A robot's shoulder joint needs a solid end to its 230° of travel, met 1° past each limit. This part is the moving half. It sits on the face of a reducer flange, 104 mm across, round a body of 86 mm. The flange lies in a bore of the upper arm, whose wall, at a radius of 52 mm, rises 10 mm above that face. The flange has M4 holes every 36° on a 95 mm circle; two of them, at ±18° from the part's middle, are free for it, as are two holes for 5 mm pins at ±6°. The fixed half is a lug 34° wide, between radii of 44 and 51 mm, which spans 1 to 21 mm above the flange face. The pocket round it has a radius of 54.5 mm and its floor lies 21 mm above that face. A urethane pad, 7.5 × 19 mm and 5 mm thick, is glued to each end that strikes. The drive can push with 137 N m. We make 400 a year.

The travel fixes the angle: 360 − 230 − 2 − 34 = 94° from pad face to pad face. The steel stops 5 mm short of that at each end, to make room for the pads.

The part is a curved bar of S355, cut by laser from 20 mm plate. At 8 mm wide, from 43.5 to 51.5 mm radius, it clears the reducer's body and the arm's bore by 0.5 mm each, and the pocket's wall by 3 mm. Its 20 mm height backs the whole pad and leaves 1 mm above. At full torque the force is 137 / 0.0475 = 2880 N, about 22 MPa on the pad where it meets the lug.

The middle 48° is milled down to 15 mm, which sinks the 4 mm heads of the two M4 screws. These must be 35 mm long, to pass the bar and the 10 mm flange and reach 10 mm into the arm. The two 5 mm pins take the drive's push. Their holes are reamed in a jig, through the full 20 mm. They stand at ±30°, 47.5 mm apart, and the push passes 19.4 mm outside their midpoint, so it also twists the bar: 2880 N × 19.4 mm is 56 N m, or 1200 N on each pin on top of its share of the push. With the screws ignored, one pin bears 3000 N at most, or 150 MPa. In a crash at full speed the pins and screws shear.

Pins at ±6°, where the flange has its holes, would leave the bar too weak for full torque. Beside the pin hole nearer the struck end, a middle 10 mm high would bend with 2880 N × 11.7 mm = 34 N m, about 420 MPa in the 1.5 mm of steel left on each side of the hole; the nearer screw's grip, some 1000 N, would bring that down only to about 290, and S235 of this thickness yields at 225. So we ask the designers of the reducer and the upper arm to move their pin holes to ±30°, which is just as far from the M4 holes. The bar fits only when they have.

The push lands some 10 mm above the flange and the pins hold the bar near its foot, about 8 mm lower, so it also tips the bar: 2880 N × 8 mm is 23 N m. That tells most at the nearer screw, whose hole leaves 3.5 mm of the bar's width. A middle 10 mm high would see about 395 MPa there, and even S355 yields at 345 in this thickness. At 15 mm high it sees about 175 MPa, and the sideways bend of 4.8 N m adds 37. That makes about 210 MPa, which leaves S235 hardly any margin, so the bar is of S355.

The model, in build123d:

```python
"""J2 stop, of S355 steel."""

import math
from collections import namedtuple
from build123d import *

RANGES = ((-170, 170), (-110, 120), (-200, 65), (-200, 200), (-120, 120), (-350, 350))
OVERRUN = 1  # degrees past the range at which J2 and J3 meet their buffers
LEAD = 0.5  # lead-in chamfers
PITCH = {2: 0.4, 2.5: 0.45, 3: 0.5, 4: 0.7, 5: 0.8, 6: 1, 8: 1, 10: 1, 12: 1, 20: 1.5}
CLEAR = {2.5: 2.9, 3: 3.4, 4: 4.5, 5: 5.5, 6: 6.6, 8: 9}
Unit = namedtuple("Unit", "od flange pcd n m start body top out_z out_d out_pcd out_n out_m thread wave_d wave bore hold pin")
UNIT_25 = Unit(104, 10, 95, 10, 4, 0, 86, 35, 40, 68, 50, 8, 6, 10, 62, 17, 14, 5, (25, 22.5))
J2_LUG = (7, 17)
SECTOR_W, SECTOR_T, SECTOR_WEB, SECTOR_PIN, STOP_PAD = 8, 20, 15, (5, 24), (7.5, 5, 19)  # the bar's width, its height, and its height at the middle; a pin's diameter and length; a pad's width, thickness and height
SIDES = {"+X": (1, 0, 0), "-X": (-1, 0, 0), "+Y": (0, 1, 0), "-Y": (0, -1, 0), "+Z": (0, 0, 1), "-Z": (0, 0, -1)}


def point(axis, at, level):
    """The point at `level` on an axis; `at` holds its other two coordinates, in order."""
    return Vector({"X": (level, *at), "Y": (at[0], level, at[1]), "Z": (*at, level)}[axis[-1]])


def on(side, at, level):
    """A place whose z looks to `side`."""
    return Plane(point(side, at, level), x_dir=point(side, (1, 0), 0), z_dir=SIDES[side]).location


def sign(side):
    return 1 if side[0] == "+" else -1


def arc(centre, r, *angles):
    return [(centre[0] + r * math.cos(math.radians(a)), centre[1] + r * math.sin(math.radians(a))) for a in angles]


def grid(size, centre=(0, 0)):
    return [(centre[0] + i * size[0] / 2, centre[1] + j * size[1] / 2) for i, j in ((1, 1), (-1, 1), (-1, -1), (1, -1))]


def rounded(points, r=0):
    """A flat outline through the corners, rounded by r."""
    face = Face(Wire.make_polygon([(*p, 0) for p in points]))
    return face.fillet_2d(r, face.vertices()) if r else face


def pad(size, centre=(0, 0), r=0):
    return rounded(grid(size, centre), r)


def disc(d, centre=(0, 0)):
    return Face(Wire.make_circle(d / 2, Plane((*centre, 0))))


def wedge(half, back=0):
    """Opens along x, between lines that stand `back` from the two radii."""
    apex = (back / math.sin(math.radians(half)), 0)
    return rounded([apex, *arc(apex, 100, -half, 0, half)])


def band(pcd, width, half, back=0):
    """A piece of a ring, about x."""
    return ((disc(pcd + width) - disc(pcd - width)) & wedge(half, back)).faces()[0]


def laid(face, axis, level):
    """A flat outline, stood square to an axis at `level`."""
    return {"X": Plane.YZ.offset(level), "Y": Plane.XZ.offset(-level), "Z": Plane.XY.offset(level)}[axis[-1]].location * face


def prism(face, axis, a, b):
    return Solid.extrude(laid(face, axis, a), point(axis, (0, 0), b - a))


def turned(profile):
    """The solid of a (radius, z) outline about z."""
    return Solid.revolve(Plane.XZ.location * rounded(profile), 360, Axis.Z)


Flat = namedtuple("Flat", "name side top floor outline", defaults=[None])
Seat = namedtuple("Seat", "name side top floor d at fit mouth island", defaults=[(0, 0), False, None, 0])
Holes = namedtuple("Holes", "name side top kind d depth spots through jig", defaults=[False, False])


def tap_drill_depth(holes):
    return holes.depth + (0.5 if holes.through else 3 * PITCH[holes.d])


def cutters(feature):
    """The solids that a machined feature takes away."""
    f, axis, s = feature, feature.side[1], sign(feature.side)
    if isinstance(f, Flat):
        return [prism(f.outline or pad((800, 800)), axis, f.floor, f.top + s)]
    if isinstance(f, Seat):
        r, deep = f.d / 2, abs(f.top - f.floor) + 1
        lead = [(r, abs(f.mouth - f.floor) - LEAD), (r + LEAD, abs(f.mouth - f.floor)), (r + LEAD, deep)] if f.mouth is not None else [(r, deep)]
        return [on(f.side, f.at, f.floor) * turned([(f.island / 2, 0), (r, 0), *lead, (f.island / 2, deep)])]
    r, tip = f.d / 2, math.tan(math.radians(20))
    if f.kind == "tap":
        core, deep = (f.d - PITCH[f.d]) / 2, tap_drill_depth(f)
        end = [(r, -deep), (0, -deep)] if f.through else [(r, -f.depth), (core, -f.depth), (core, -deep), (0, -deep - core * tip)]
    elif f.kind == "countersink":
        end = [(r, 0), (0, -r)]
    else:
        end = [(r, -f.depth), (0, -f.depth - (0 if f.through or f.kind in ("counterbore", "gap") else r * tip))]
    tool = turned([(0, 0.2), (r, 0.2), *end])
    return [on(f.side, at, f.top) * tool for at in f.spots]


def machine(features):
    """Cuts the features into the part that is being built."""
    for stage in (Flat, Seat, Holes):
        if tools := [tool for f in features if isinstance(f, stage) for tool in cutters(f)]:
            add(tools, mode=Mode.SUBTRACT, clean=False)


SECTOR_SCREW_ANGLES, SECTOR_PIN_ANGLES = (-180 / UNIT_25.n, 180 / UNIT_25.n), (-30, 30)  # the pins stand in the full height, beyond the milled middle
SECTOR_HALF = 180 - (RANGES[1][1] - RANGES[1][0]) / 2 - OVERRUN - J2_LUG[1]  # to a pad's face
SECTOR_SCREWS, SECTOR_PINS = (arc((0, 0), UNIT_25.pcd / 2, *angles) for angles in (SECTOR_SCREW_ANGLES, SECTOR_PIN_ANGLES))


def j2_stop_outline():
    return band(UNIT_25.pcd, SECTOR_W, SECTOR_HALF, STOP_PAD[1])


def j2_stop_cuts():
    return [Flat("room for the screws' heads", "+Z", SECTOR_T, SECTOR_WEB, wedge(24)), Holes("screws", "+Z", SECTOR_WEB, "drill", CLEAR[4], SECTOR_WEB, SECTOR_SCREWS, True, True),
            Holes("pins", "+Z", SECTOR_T, "ream", SECTOR_PIN[0], SECTOR_T, SECTOR_PINS, True, True)]


face = j2_stop_outline()
thickness = SECTOR_T
features = j2_stop_cuts()

with BuildPart() as sheet:
    extrude(face, amount=thickness, dir=(0, 0, 1))
    machine(features)

result = sheet.part
```
